At the rear end of a nine-tooth stator, coils of 0.31 mm wire must turn over the teeth without touching steel, and their 18 ends need fixed terminals. Datum is the stack's end face. The stack has a 25 mm bore and 5 mm teeth at 35° and every 40° on, with three 1.7 mm holes at radius 21.6 mm, at 35°, 195° and 235°. Slot liners stand out 2.4 mm. The coils lie between radius 14.9 and 19.6 mm, and their heads reach 6 mm. A circuit board, 1.6 mm thick, rests at 8 mm; its 0.8 mm holes lie in pairs at each tooth, 13.8 mm out and 1.45 mm to either side. A sensor's tab, 3 mm wide, must be located at 135°, 6 mm up. The housing's bore is 48 mm, and the winding may reach 150 °C. 8,000 a year.

Soldering and a 150 °C winding rule out soft plastics, so this is moulded in PPS-GF40, over eighteen 0.5 mm pins that stand in the mould's core.

A 1.6 mm plate repeats the slots, so the liners pass through it. On each tooth a saddle rises to 2.8 mm, 0.4 mm above the liners' ends, with 0.8 mm radii that spare the enamel. Cheeks, 2.2 mm thick and 6.2 mm high, keep the wire out of the bore and hold the pins. A rim 45.6 mm across and 7 mm high stands between the coil heads and the housing.

Nine 1.6 mm posts on the cheeks carry the board at 8 mm, and the pins end 1 mm above it for soldering. Three pegs of 1.5 mm, unevenly spaced like the holes, set the part one way round. A notch in the rim, 3.3 mm wide with its floor at 6 mm, locates the tab.

The part in build123d (millimetres):

```python
"""Rear insulator."""

import math
from build123d import *

DRAFT = 1
SENSOR_TURN = 135
SLOTS, FIRST_TOOTH = 9, 35
SLOT_PITCH = 360 / SLOTS
STATOR_BORE = 25
TOOTH_W, SLOT_MOUTH, MOUTH_R, SHOE_R, SLOT_FLOOR_R = 5, 2, 13.2, 13.6, 21
PEG_R = 21.6
PEG_D = 1.5
PEG_H = 2
PEG_TEETH = (0, 4, 5)
LINER_T = 0.25
LINER_BEND = 0.5
PLATE_T = 1.6
PLATE_D = 45.6
PLATE_BORE = 25.2
SADDLE_H = 2.8
SADDLE_EDGE = 0.8
RIM_BORE, RIM_H, CHEEK_R, CHEEK_T, CHEEK_H = 43.2, 7, 13.8, 2.2, 6.2
COIL_TO = 19.6
COIL_HEAD = 3.2
COIL_TOP = SADDLE_H + COIL_HEAD
PIN_D = 0.5
PIN_PITCH = 2.9
PIN_FROM = 2.6
PIN_LENGTH = 8
POST_D, POST_H = 1.6, 8
RING_PLAY = 0.15
HOLDER_TAB = 3


def polar(radius, degrees):
    return radius * math.cos(math.radians(degrees)), radius * math.sin(math.radians(degrees))


def tan(degrees):
    return math.tan(math.radians(degrees))


def turned(at, degrees):
    return tuple(Vector(*at).rotate(Axis.Z, degrees))[:2]


def tooth_turn(number):
    return FIRST_TOOTH + number * SLOT_PITCH


def flank(radius):
    """Half the width of a stator slot, at this distance along its middle."""
    return radius * tan(SLOT_PITCH / 2) - TOOTH_W / 2 / math.cos(math.radians(SLOT_PITCH / 2))


PEGS = [polar(PEG_R, tooth_turn(number)) for number in PEG_TEETH]
SLOT_SIDE = [(STATOR_BORE / 2 - 1, SLOT_MOUTH / 2, 0.2), (MOUTH_R, SLOT_MOUTH / 2, 0.2), (SHOE_R, flank(SHOE_R), 0.3),
             (SLOT_FLOOR_R, flank(SLOT_FLOOR_R), LINER_BEND + LINER_T)]
SLOT_OUTLINE = [(x, -y, r) for x, y, r in SLOT_SIDE] + SLOT_SIDE[::-1]


def outline(rows, plane=Plane.XY):
    """A face through rows of (x, y), or (x, y, radius) where the corner is rounded."""
    with BuildSketch(plane) as sketch:
        with BuildLine():
            Polyline(*[row[:2] for row in rows], close=True)
        make_face()
        for x, y, radius in (row for row in rows if len(row) == 3):
            fillet(sketch.vertices().sort_by_distance((x, y, 0))[0], radius)
    return sketch.sketch


def section(rows):
    """Half the section of a round feature, from rows of (radius, z)."""
    return outline(rows, Plane.XZ)


def slotted_ring(outside, bore):
    """A ring with the stator's nine slots."""
    slot = outline(SLOT_OUTLINE)
    with BuildSketch() as ring:
        Circle(outside / 2)
        Circle(bore / 2, mode=Mode.SUBTRACT)
        with PolarLocations(0, SLOTS, start_angle=FIRST_TOOTH + SLOT_PITCH / 2):
            add(slot, mode=Mode.SUBTRACT)
    return ring.sketch


def insulator():
    """The slotted plate with its rim, saddles, cheeks and pegs."""
    lean, half = (RIM_H - PLATE_T) * tan(DRAFT / 2), TOOTH_W / 2
    saddle = outline([(-half, PLATE_T), (half, PLATE_T), (half, SADDLE_H, SADDLE_EDGE), (-half, SADDLE_H, SADDLE_EDGE)], Plane.YZ.offset(CHEEK_R))
    with BuildPart() as plate:
        extrude(slotted_ring(PLATE_D, PLATE_BORE), PLATE_T)
        revolve(section([(RIM_BORE / 2, PLATE_T), (PLATE_D / 2, PLATE_T), (PLATE_D / 2 - lean, RIM_H), (RIM_BORE / 2 + lean, RIM_H)]), Axis.Z)
        for tooth in range(SLOTS):  # rounded saddles, which lift the wire over the liners' ends
            extrude(saddle.rotate(Axis.Z, tooth_turn(tooth)), COIL_TO + 0.4 - CHEEK_R, dir=(*polar(1, tooth_turn(tooth)), 0))
        with BuildSketch(Plane.XY.offset(PLATE_T)):  # cheeks that keep the coils out of the bore
            with PolarLocations(CHEEK_R, SLOTS, start_angle=FIRST_TOOTH):
                Rectangle(CHEEK_T, TOOTH_W)
        extrude(amount=CHEEK_H - PLATE_T, taper=DRAFT / 2)
        with Locations(*[(x, y, -PEG_H / 2) for x, y in PEGS]):  # pegs that set it on the stack
            Cone(PEG_D / 2 - PEG_H * tan(2 * DRAFT), PEG_D / 2, PEG_H)
    return plate.part


def pin_at(tooth, side):
    """The terminal pin of a coil's start (1) or finish (-1)."""
    return turned((CHEEK_R, side * PIN_PITCH / 2), tooth_turn(tooth))


PINS = [pin_at(tooth, side) for tooth in range(SLOTS) for side in (1, -1)]


def make_terminal_pin():
    with BuildPart() as pin:
        Cylinder(PIN_D / 2, PIN_LENGTH, align=(Align.CENTER, Align.CENTER, Align.MIN))
        chamfer(pin.edges().sort_by(Axis.Z)[-1], 0.15)
    return pin.part


pin_holes = True

with BuildPart() as rear:
    add(insulator())
    with BuildSketch(Plane.XY.offset(CHEEK_H)):  # posts that carry the circuit board
        with PolarLocations(CHEEK_R, SLOTS, start_angle=FIRST_TOOTH):
            Circle(POST_D / 2)
    extrude(amount=POST_H - CHEEK_H, taper=DRAFT)
    with BuildSketch(Plane.XY.offset(COIL_TOP)):  # the notch that locates the sensor's tab
        with PolarLocations(RIM_BORE / 2, 1, start_angle=SENSOR_TURN):
            Rectangle(HOLDER_TAB, HOLDER_TAB + 2 * RING_PLAY)
    extrude(amount=RIM_H, mode=Mode.SUBTRACT)
    if pin_holes:  # the pins are moulded in
        with Locations(*[(x, y, PIN_FROM) for x, y in PINS]):
            add(make_terminal_pin(), mode=Mode.SUBTRACT)

result = rear.part
```
